Each rotor arm of a folding quadcopter hinges in a bracket between two frame plates. Datum: the pivot; x outward, y across, z up, in mm.

- Lower plate: top at z -36. Upper plate: underside at z 6, edge at x -8.2. Both take M2.5 screws.
- Arm eye: radius 11, between two flanged bushes that need 7 mm holes and faces 17.2 apart. It swings from 5 degrees above level to upright.
- 3 mm pins across: arm stops at (-10.6, -8.6), latch pivot at (8, -26.5).
- Latch: 11.4 wide. Its 4 mm spring stands at x 1, from z -34 up.
- M3 ball plungers from both sides at (-4.7, 17.5).
- Body shell: inner face at x 16.1, held by M2 screws at y ±11.2, z -16.
- Motor leads rise behind the eye.
- Load: 3.1 N m lifting the arm, which puts 195 N on the latch pin.
- 400 a year.

The pivot, stop and latch holes must line up across both sides, so this is one milled block of 7075, bored while still solid and slotted last. Two separate cheeks would have to be aligned at every assembly.

The block is 27.4 mm wide: the 17.2 mm gap and two 5.1 mm cheeks. That thickness leaves at least 1.25 mm beside an M2.5 thread. The gap ends at z -22.5. Below it an 11.6 mm channel guides the latch with 0.1 mm a side, and its thicker walls hold the latch pin. At 195 N the pin presses on them with about 5 MPa.

The floor is 5 mm thick, with a 4.5 mm pocket, 3 mm deep, for the spring. A step at z 6 carries the upper plate, and the horns above it reach z 20.3 for the plungers. The back is open across the full gap as far as x -5, for the leads. A window through each cheek saves weight.

The part in CadQuery (millimetres):

```python
"""Clevis."""

import math
import cadquery as cq

SEAM_Z = 99
LOWER_TOP, UPPER_Z = 86, 128
PITCH = {2: 0.4, 2.5: 0.45, 3: 0.5, 4: 0.7, 5: 0.8, 6: 1}
HINGE_Z = 122
ROOT_SEAT = 16
BUSH_D = 7
FLANGE_T = 0.6
CHEEK_T = 5.1
GAP = ROOT_SEAT + 2 * FLANGE_T
CLEVIS_W = GAP + 2 * CHEEK_T
CLEVIS_BACK, CLEVIS_FRONT, CLEVIS_RELIEF, CLEVIS_BASE = -15, 16, 0.6, LOWER_TOP - HINGE_Z
CLEVIS_STEP, STEP_Z, CLEVIS_TOP = -8, UPPER_Z - HINGE_Z, 20.3
CLEVIS_FLOOR, LEDGE_Z, CHANNEL_W = -31, -22.5, 11.6
BASE_HOLES = [(x, y) for x in (-11.7, 12.5) for y in (-11.2, 11.2)]
DECK_HOLES = [(-12, y) for y in (-11.2, 11.2)]
FLAT_HOLES = [(y, -16) for y in (-11.2, 11.2)]
BASE_TAP, DECK_TAP, FLAT_TAP = (2.5, 7.6, 9), (2.5, 5.6, 7), (2, 5.4, 6.5)  # thread, its depth, depth drilled
OPEN_BACK, OPEN_CORNER = 10, 3.5
PLUNGER_AT = (-4.7, 17.5)
DOWEL_HOLE = 3.03
STOP_R = 13.6
STOP_ANGLE = -141
LATCH_AT = (8, -26.5)
SPRING_X, SPRING_Z, SPRING_POCKET = 1, -34, 4.5
CLEAR = 200  # reach of a cut that goes right through


def turned(point, angle):
    c, s = math.cos(math.radians(angle)), math.sin(math.radians(angle))
    return point[0] * c - point[1] * s, point[0] * s + point[1] * c


def channel(width, floor):
    """A cutter along x, open upwards from its floor."""
    return cq.Workplane(origin=(0, 0, floor)).box(2 * CLEAR, width, CLEAR, centered=(True, True, False))


def tapped(plane, places, d, thread, depth):
    """Blind tapped holes that end in the drill's point, each down the normal of the plane."""
    r = (d - PITCH[d]) / 2
    point = r / math.tan(math.radians(59))
    hole = (
        cq.Workplane("XZ")
        .polyline([(0, 0), (d / 2, 0), (d / 2, -thread), (r, -thread), (r, -depth), (0, -depth - point)])
        .close()
        .revolve(360, (0, 0), (0, 1))
        .val()
    )
    return cq.Workplane(plane).pushPoints(places).eachpoint(lambda loc: hole.moved(loc), True)


STOP_AT = turned((STOP_R, 0), STOP_ANGLE)

outline = [
    (CLEVIS_BACK, CLEVIS_BASE), (CLEVIS_FRONT - CLEVIS_RELIEF, CLEVIS_BASE), (CLEVIS_FRONT, SEAM_Z - HINGE_Z), (CLEVIS_FRONT, -12), (7.5, 2),
    (-0.5, CLEVIS_TOP), (CLEVIS_STEP, CLEVIS_TOP), (CLEVIS_STEP, STEP_Z), (CLEVIS_BACK, STEP_Z), (CLEVIS_BACK, CLEVIS_BASE),
]
cheek = (
    cq.Sketch()
    .polygon(outline)
    .vertices()
    .filter(lambda v: v.Y > STEP_Z + 0.01 or v.X > 0 and v.Y > FLAT_HOLES[0][1])
    .fillet(2)
)
window = (
    cq.Sketch()
    .polygon([(-8.5, -30), (3.5, -30), (3.5, -23), (7.5, -19), (7.5, -13), (3.5, -7), (-6.5, -7), (-8.5, -15), (-8.5, -30)])
    .vertices()
    .fillet(3)
)

clevis = cq.Workplane("XZ").placeSketch(cheek).extrude(CLEVIS_W / 2, both=True)
clevis = clevis.cut(cq.Workplane("XZ").placeSketch(window).extrude(CLEAR, both=True))
clevis = clevis.cut(channel(GAP, LEDGE_Z)).cut(channel(CHANNEL_W, CLEVIS_FLOOR))

# open behind the latch
clevis = clevis.cut(
    cq.Workplane(origin=(CLEVIS_BACK, 0, 0)).box(2 * OPEN_BACK, GAP, 2 * CLEAR).edges("|Z").fillet(OPEN_CORNER)
)

clevis = clevis.cut(cq.Workplane("XZ").circle(BUSH_D / 2).extrude(CLEAR, both=True))
clevis = clevis.cut(cq.Workplane("XZ").pushPoints([LATCH_AT, STOP_AT]).circle(DOWEL_HOLE / 2).extrude(CLEAR, both=True))
clevis = clevis.cut(cq.Workplane("XZ").pushPoints([PLUNGER_AT]).circle(3 / 2).extrude(CLEAR, both=True))

clevis = clevis.cut(
    cq.Workplane(origin=(SPRING_X, 0, SPRING_Z)).circle(SPRING_POCKET / 2).extrude(CLEVIS_FLOOR - SPRING_Z)
)

clevis = clevis.cut(tapped(cq.Plane((0, 0, CLEVIS_BASE), (1, 0, 0), (0, 0, -1)), BASE_HOLES, *BASE_TAP))
clevis = clevis.cut(tapped(cq.Plane((0, 0, STEP_Z), (1, 0, 0), (0, 0, 1)), DECK_HOLES, *DECK_TAP))
clevis = clevis.cut(tapped(cq.Plane((CLEVIS_FRONT, 0, 0), (0, 1, 0), (1, 0, 0)), FLAT_HOLES, *FLAT_TAP))

result = clevis
```
